A toy robot's sword is made of two halves; this is the one seen from outside. Datum: x = 0 in the seam, z = 0 at the grip's middle, blade toward +z.

The other half provides:
- a round recess 4.8 mm wide and 1.8 mm deep at y = 7, z = 26, with a 2.2 mm tapping screw that reaches 3.5 mm past the seam;
- a recess 3.9 mm wide and 0.8 mm deep at y = 0, z = 113, with a 1.7 mm tapping screw that reaches 2.7 mm past it.

The fist provides:
- a socket 7.1 mm wide in x and 9.1 mm in y;
- a web across it whose far edge lies at z = -5.55.

The sword must snap in, hold in play and pull out by hand, many times. The point needs a radius of at least 2 mm. No screw may show on this side. It must survive the toy's falls from a table. 100,000 a year.

The outer face has to be clean, so this half has no through holes. Two cored bosses take the screws from the other side. They stand 1.8 and 0.8 mm past the seam and fill the recesses there, which lines up the halves at hilt and tip.

ABS suits both the falls and the snap, and injection moulding gives the relief on the hilt at no extra step. The hilt is hollow with walls of about 1.5 mm, which grow to 2.7 and 3 mm under the relief. The blade is 2.9 mm thick in this half and slopes to thinner edges. Its point has a 2.5 mm radius.

The grip is half of a 7 x 9 mm bar. A slot frees a tongue along one side, 1.6 mm thick, with a 0.5 mm barb that catches behind the web. To pass, the barb bends the tongue by 0.45 mm over about 11 mm: 1.5 x 1.6 x 0.45/10.8² = 0.9 % strain. ABS takes that again and again. The barb's slanted back lets a firm pull free it. It rises 0.5 mm over 0.7 mm, from z = -5.6 to z = -6.3. Over 0.3 mm it would lock once friction reached 0.3/0.5 = 0.6, and ABS on ABS has about that or more; over 0.7 mm it locks only at 0.7/0.5 = 1.4. The other half's designer is asked for the same back, since a steep one there would still lock. The crest lies 10.8 mm from the slot's end, and the two tongues press with 2200 x 7 x 1.6³ x 0.45/(4 x 10.8³) = 5.6 N, so at a friction of 0.6 the barbs let go at 5.6 x (0.6 + 0.71)/(1 - 0.6 x 0.71) = 13 N. The grip's opposite side rubs on the socket with 0.6 x 5.6 = 3.4 N more, so the sword comes out at about 16 N.

CAD program (FreeCAD, mm):

```python
"""Sword outer."""

import math
import FreeCAD as App
import Part
from FreeCAD import Vector

LEAN = 0.02  # draft of the blade's edges, as a slope
BARB = 0.5  # snap catches
NEST = 0.8  # a boss stands this far into its well, which locates the halves
SMALL_SCREW_D, SMALL_SCREW_PILOT = 2.2, 1.7
TIP_SCREW_D, TIP_SCREW_LENGTH, TIP_SCREW_PILOT, TIP_SCREW_FLOOR = 1.7, 5, 1.3, 1.5
X = Vector(1, 0, 0)
Z = Vector(0, 0, 1)
SWORD_L, BLADE_HALF, HILT_HALF = 134, 6.6, 6.2
SWORD_SCREW, SWORD_TIP_SCREW = Vector(-1.8, 7, 26), Vector(-NEST, 0, 113)
HILT = [(-15, 12.5, 1), (-17.5, 35, 1), (-9, 32.5), (-8.2, 44, 1), (8.2, 44, 1), (9, 38), (15, 43.5, 2), (22, 38, 2), (23.5, 24, 2), (14, 20), (8.5, 11.7), (-5, 11.7), (-7, 16)]
GRIP, GRIP_CATCH = (7, 9), 5.6  # the sword's grip, and how far past the fist's middle it catches


def whole(half):
    """A symmetric outline from its half at +u."""
    return half + [(-p[0], *p[1:]) for p in half[::-1] if p[0]]


def contour(outline, x):
    """A closed wire at x through corners (y, z) or (y, z, radius)."""
    corners, turns = [Vector(x, p[0], p[1]) for p in outline], []
    for k, p in enumerate(corners):
        r = outline[k][2] if len(outline[k]) > 2 else 0
        if not r:
            turns.append((p,))
            continue
        a = (corners[k - 1] - p).normalize()
        b = (corners[(k + 1) % len(corners)] - p).normalize()
        half = a.getAngle(b) / 2
        reach = r / math.tan(half)
        middle = p + (a + b).normalize() * (r / math.sin(half) - r)
        turns.append((p + a * reach, middle, p + b * reach))
    edges = []
    for turn, following in zip(turns, turns[1:] + turns[:1]):
        if len(turn) > 1:
            edges.append(Part.Arc(*turn).toShape())
        edges.append(Part.LineSegment(turn[-1], following[0]).toShape())
    return Part.Wire(edges)


def shrunk(outline, by):
    """The outline moved inward."""
    corners = [Vector(p[0], p[1], 0) for p in outline]
    edges = list(zip(corners, corners[1:] + corners[:1]))
    hand = math.copysign(1, sum(a.cross(b).z for a, b in edges))
    normals = [Z.cross(b - a).normalize() * hand for a, b in edges]
    moved = []
    for k, p in enumerate(corners):
        m, n = normals[k - 1], normals[k]
        turn = m.cross(n).z
        radius = outline[k][2] if len(outline[k]) > 2 else 0
        if radius:
            radius = max(radius - by * math.copysign(1, turn * hand), 0.2)
        moved.append((p.x + by * (n.y - m.y) / turn, p.y + by * (m.x - n.x) / turn, radius))
    return moved


def pad(outline, start, end, draft=0.0):
    """The outline extruded along x from start to end, narrowing by the draft."""
    first = contour(outline, start)
    if not draft:
        return Part.Face(first).extrude(X * (end - start))
    by = abs(end - start) * math.tan(math.radians(draft))
    return Part.makeLoft([first, contour(shrunk(outline, by), end)], True, True)


def post(at, length, d):
    """A rod that widens by half a degree a side."""
    return Part.makeCone(d / 2, (d + length / 55) / 2, length, at, X)


def pilot_hole(at, depth, pilot):
    d = pilot + 0.1
    return Part.makeCone(d / 2, (d - (depth + 1) / 52) / 2, depth + 1, at - X, X)


def sword_skin():
    """The half as drawn at +x; the program's last lines mirror it to -x, where this half lies. The grip's middle is the origin and the blade points to +z."""
    skin = pad(HILT, 0, HILT_HALF - 1.5, 3)
    skin = skin.fuse(pad([(-6.5, 15), (-6.5, 42), (6.5, 42), (7, 33), (15, 38), (19, 26), (10, 21), (6, 15)], HILT_HALF - 2, HILT_HALF, 25))
    skin = skin.fuse(pad([(-14, 16), (-16, 33), (-9.5, 31), (-9.5, 19)], HILT_HALF - 2, HILT_HALF - 0.3, 25))

    # blade, from z = 43 to 112
    bevel_x = 0.9 / (1 - 0.55 * LEAN)
    side = [(0, BLADE_HALF), (bevel_x, BLADE_HALF - LEAN * bevel_x), (2.9, BLADE_HALF - (2.9 - 0.9) / 0.55)]
    points = [Vector(x, y, 43) for x, y in side] + [Vector(x, -y, 43) for x, y in side[::-1]]
    blade = Part.Face(Part.makePolygon(points + points[:1])).extrude(Vector(0, 0, 112 - 43))
    skin = skin.fuse(blade)

    head = whole([(6, 108.5), (11.6, 107.5, 0.6), (9.5, 125, 25), (0, SWORD_L + 1.5, 2.5)])
    ridge = whole([(2, 109.5), (3.6, 109.3, 0.3), (3, 121, 8), (0, SWORD_L - 7, 0.6)])
    skin = skin.fuse([pad(head, 0, 0.9), Part.makeLoft([contour(head, 0.9), contour(ridge, 3.9)], True, True)])

    r, end = GRIP[1] / 2, -GRIP_CATCH - 2.7
    spring = [(r - 2.8, end), (r - 2.8, 4.5), (r - 1.6, 4.5), (r - 1.6, end), (r - 0.3, end), (r + BARB, -GRIP_CATCH - 0.8), (r + BARB, -GRIP_CATCH - 0.7), (r, -GRIP_CATCH)]  # the barb's back runs over 0.7 mm, so that a pull frees it
    skin = skin.fuse(pad([(-r, 12.5), (-r, end + 0.8), (0.8 - r, end), *spring, (r, 12.5)], 0, GRIP[0] / 2, 0.6))  # grip with a sprung catch
    return skin.removeSplitter()


def sword_half():
    room = pad(shrunk(HILT, 1.5), -0.1, HILT_HALF - 3, 3)
    half = sword_skin().cut(room)

    # boss from the joint to the outer wall, cored for a tapping screw
    depth = HILT_HALF - 0.9 - SWORD_SCREW.x
    half = half.fuse(post(SWORD_SCREW, depth, 2.1 * SMALL_SCREW_D))
    half = half.cut(pilot_hole(SWORD_SCREW, depth - 0.3, SMALL_SCREW_PILOT))

    half = half.fuse(Part.makeCylinder(2.2 * TIP_SCREW_D / 2, 1, SWORD_TIP_SCREW, X))
    half = half.cut(Part.makeCylinder(TIP_SCREW_PILOT / 2, TIP_SCREW_LENGTH - TIP_SCREW_FLOOR + 0.5, SWORD_TIP_SCREW, X))
    return half.removeSplitter()


part = sword_half()

result = part.mirror(Vector(0, 0, 0), X)
Part.show(result)
```
